In a breaker's short-circuit solenoid, this is the fixed pole that attracts the plunger and stops it. Depths are from the outer face of the steel yoke, which has a 6.9 mm hole. A plastic tube with a 5.2 mm bore ends flush with that face. The plunger, 4.7 mm across, rests with its face 8 mm deep and must stop after 3.5 mm. A return spring, 2.8 mm outside, stands on the plunger's face and is 7.5 mm long at rest, 4 mm at the end of the stroke. A 1.5 mm striker on the plunger must pass right through. Outside the yoke there are 0.9 mm before a housing wall, which keeps the piece in once the breaker is closed; until then it has to stay put by itself. 300,000 are needed yearly.

The piece carries flux and is round with steps from both ends, so I cold-head it from soft C10C steel and zinc-plate it. Only the 1.3 mm web at the flanged end has to be pierced.

Its pole face lies 4.5 mm deep, which gives the plunger its 3.5 mm stroke. A flange of 7.8 x 0.8 mm overlaps the yoke's hole all round, so the flux passes straight from yoke to core, and it fits under the housing wall.

The spring sits in a 3 mm cup whose floor is 0.5 mm deep. The cup is 4 mm long, the spring's length at full stroke, so the plunger can close right onto the iron. The remaining ring is 1 mm thick. A 1.7 mm hole lets the striker through.

The body is 5.24 mm across for the first 3 mm, a light push fit in the tube that holds it during assembly. Beyond that it is 5 mm, to enter easily.

The part in build123d (millimetres):

```python
"""Pole core."""

from build123d import *

TUBE_BORE = 5.2
CORE_L = 4.5
CORE_SECTION = [(0.85, 0.8), (3.9, 0.8), (3.9, 0), (TUBE_BORE / 2 + 0.02, 0), (TUBE_BORE / 2 + 0.02, -3), (2.5, -3.3), (2.5, -CORE_L), (1.5, -CORE_L), (1.5, -0.5), (0.85, -0.5)]


def figure(*corners):
    """A polygon; a third number rounds that corner."""
    with BuildSketch() as sketch:
        Polygon(*[c[:2] for c in corners], align=None)
        for c in corners:
            if c[2:]:
                fillet(sketch.vertices().sort_by_distance((*c[:2], 0))[0], c[2])
    return sketch.sketch


section = CORE_SECTION

with BuildPart() as part:
    with BuildSketch(Plane.XZ):
        add(figure(*section))
    revolve(axis=Axis.Z)

result = part.part
```
